Under a welded steel carriage, each guide block stands between two cross bars and not beneath one. Something must bridge the bars and take the guide block's load.

Measured along the travel from the guide block's centre:
- The bars are 50 mm wide steel tubes with their axes at −100 and +280 mm. Their undersides are level.
- The guide block is held by four M6 screws at 35 x 35 mm about the datum, put in from above between the bars.
- A spacer below is cut to suit whatever thickness is chosen here.

The carriage with its load weighs 895 kg. If it rocks on two of its four guide blocks, each pushes up with 4.4 kN. The number needed is 160 a year.

A flat plate welded under both bars is the shortest bridge. It is laser-cut from S235, the same steel as the bars, and painted with the frame.

The bars' near faces are 75 and 255 mm from the load. The moment is 4,400 × 75 × 255 / 330 = 255 N m. A plate 100 mm wide loses two 6.6 mm holes close to that section. At 12 mm thick it has a modulus of 86.8 × 12² / 6 = 2,080 mm³, so it sees 122 MPa. By the same sum 8 mm would see 275 MPa, above the steel's yield of 235.

The length is 400 mm, from −110 to +290 mm. It overlaps each bar by 35 mm and leaves 15 mm of bar outside, where the end weld lies. The four clearance holes stay between the bars, so a key reaches the screws from above.

The part in CadQuery (millimetres):

```python
"""Block pad."""

import cadquery as cq

CLEAR = {3: 3.4, 4: 4.5, 5: 5.5, 6: 6.6, 8: 9, 10: 11, 12: 13.5, 16: 17.5}
BLOCK_HOLES = 35
TABLE_BLOCK_Y = 720
OUTER_BAR_Y = 1000
ROLLER_XY = 620
BLOCK_PAD_T = 12

result = (
    cq.Workplane("XY")
    .center(0, (OUTER_BAR_Y + ROLLER_XY) / 2 - TABLE_BLOCK_Y)
    .rect(100, OUTER_BAR_Y - ROLLER_XY + 20)
    .extrude(BLOCK_PAD_T)
    .edges("|Z")
    .fillet(3)
    .cut(
        cq.Workplane("XY")
        .rarray(BLOCK_HOLES, BLOCK_HOLES, 2, 2)
        .circle(CLEAR[6] / 2)
        .extrude(BLOCK_PAD_T)
    )
)
```
